A machine cabinet has a horizontal member along the top and bottom of its front and back. One part should serve all four places.

- It closes the 920 mm gap between corner posts of 40 mm square section, flush with them.
- A 40 mm upright meets it at the middle, leaving two door bays 440 mm wide.
- Each bay's door turns on an M5 pivot screw, 432.5 mm from the member's middle and 12 mm behind the cabinet's outer face, entering from the bay.
- An upper member carries up to 1 kN at the middle of one bay.
- The cabinet stands indoors.
- 40 a year.

The posts fix the length at 920 mm and suggest the section: 40 mm square tube, flush on every side. I take S235 with a 2 mm wall, because it saws and welds easily. With 1 kN in the middle of a 440 mm bay, the bending moment is 110 N m. The section modulus is about 3,540 mm³, so the stress is 31 MPa.

A 2 mm wall gives an M5 thread only two and a half turns. The pivot screws therefore go into rivet nuts, and the tube needs only a 7 mm hole for each, through one wall. The two holes lie 432.5 mm either side of the middle and 12 mm from the outer face. Being symmetrical, the piece can be turned over for the top or round for the back. Until the nuts are set, the holes also vent the tube during welding.

CAD program (CadQuery, mm):

```python
"""Long rail."""

import cadquery as cq

RIVET_NUT = {3: (5, 8, 0.8, 3.7, 3.2, 6.9), 5: (7, 10, 1, 5.6, 3.5, 9)}  # hole, head, its thickness, neck, and where the thread starts and ends once set
CAB_W = 1000
TUBE, TUBE_WALL, TUBE_R = 40, 2, 3
INNER_W = CAB_W - 2 * TUBE
DOOR_GAP = 2.5
DOOR_W = (INNER_W - TUBE) / 2 - 2 * DOOR_GAP
DOOR_X = (INNER_W + TUBE) / 4
PIVOT_IN = 25
FLANGE_HOLE = 12
PIVOT_X = DOOR_X + DOOR_W / 2 - PIVOT_IN


def tube(side, wall, length):
    """Square tube along x, half its length each way."""
    inner = side - 2 * wall
    bore = cq.Workplane("XY").box(length, inner, inner).edges("|X").fillet(TUBE_R - wall)
    return cq.Workplane("XY").box(length, side, side).edges("|X").fillet(TUBE_R).cut(bore)


holes = (
    cq.Workplane("XY", origin=(0, 0, TUBE / 2))
    .pushPoints([(x, FLANGE_HOLE - TUBE / 2) for x in (-PIVOT_X, PIVOT_X)])
    .circle(RIVET_NUT[5][0] / 2)
    .extrude(-TUBE_WALL)
)
rail = tube(TUBE, TUBE_WALL, INNER_W).cut(holes)

result = rail
```
